A push rod drives a robot's forearm through a roller bearing, 25 mm bore and 30 wide, in the middle of the forearm's tail. We need the pin that joins them. From the bearing's middle, one boss has a 25 mm bore from 15 to 34 mm, where a clamping washer of 32 mm rests; the opposite boss has a 32 mm bore from 17 to 38 mm. The load is 19 kN, reversing. The inner ring must be clamped tight, yet the clamping must not draw the forearm's two thin walls together. The pin goes in from the side with the larger bore. Quantity: 200 a year.

Between the middles of the two bosses the span is 52 mm. Taken as a point load, 19 kN bends the pin with 19 x 24.5 x 27.5 / 52 = 246 Nm, which is 160 MPa in 25 mm. The load reverses, so the pin is 42CrMo4 rather than mild steel.

Two diameters solve the clamping. The first 23 mm are 32 across, less 0.04, and slide in the larger bore; the shoulder behind them presses on the inner ring. An M8 thread in the thin end takes the screw that draws ring and small boss against that shoulder. The other wall only guides the pin and is not pulled.

The pin is 71.8 long, so its thin end stops 0.2 mm short of the washer's seat. The screw then clamps the column and not the pin's own end. Everything is concentric, so it is turned and tapped.

CAD program (FreeCAD, mm):

```python
"""Tail pin. Its shoulder clamps the bearing to the boss with the 25 bore; in the 32 bore it slides.
z = 0 is the thick end's face, and the bearing's middle is at z = 38."""

import FreeCAD as App
import Part
from FreeCAD import Vector

PITCH = {3: 0.5, 4: 0.7, 5: 0.8, 6: 1, 8: 1.25, 10: 1.5, 12: 1.75}
SLIP = 0.04
LEAD = 0.5
PUSH_BEARING = (25, 47, 30)
WASHER_D = 32
WASHER_T = 4
FORE_W = 76
FORE_OUT = FORE_W / 2


def drill(shape, z, d, depth):
    """A hole on the axis from the face at height z, downward."""
    return shape.cut(Part.makeCylinder(d / 2, depth, Vector(0, 0, z - depth)))


def tap_blind(shape, z, size, depth):
    shape = drill(shape, z, size, depth)
    return drill(shape, z, size - PITCH[size], depth + 3 * PITCH[size])


BOSS_Y = PUSH_BEARING[2] / 2

d, shoulder, end = PUSH_BEARING[0] - 0.01, FORE_OUT - BOSS_Y, FORE_W - WASHER_T - 0.2
p = Part.makeCylinder((WASHER_D - SLIP) / 2, shoulder)
p = p.fuse(Part.makeCylinder(d / 2, end - shoulder, Vector(0, 0, shoulder))).removeSplitter()

# the outside corners are chamfered, the shoulder's inside corner stays sharp
corners = [e for e in p.Edges if isinstance(e.Curve, Part.Circle)
           and (e.Curve.Radius > d / 2 + 0.1 or e.Curve.Center.z > shoulder + 0.1)]
p = p.makeChamfer(LEAD, corners)
p = tap_blind(p, end, 8, 18)

result = p
Part.show(result)
```
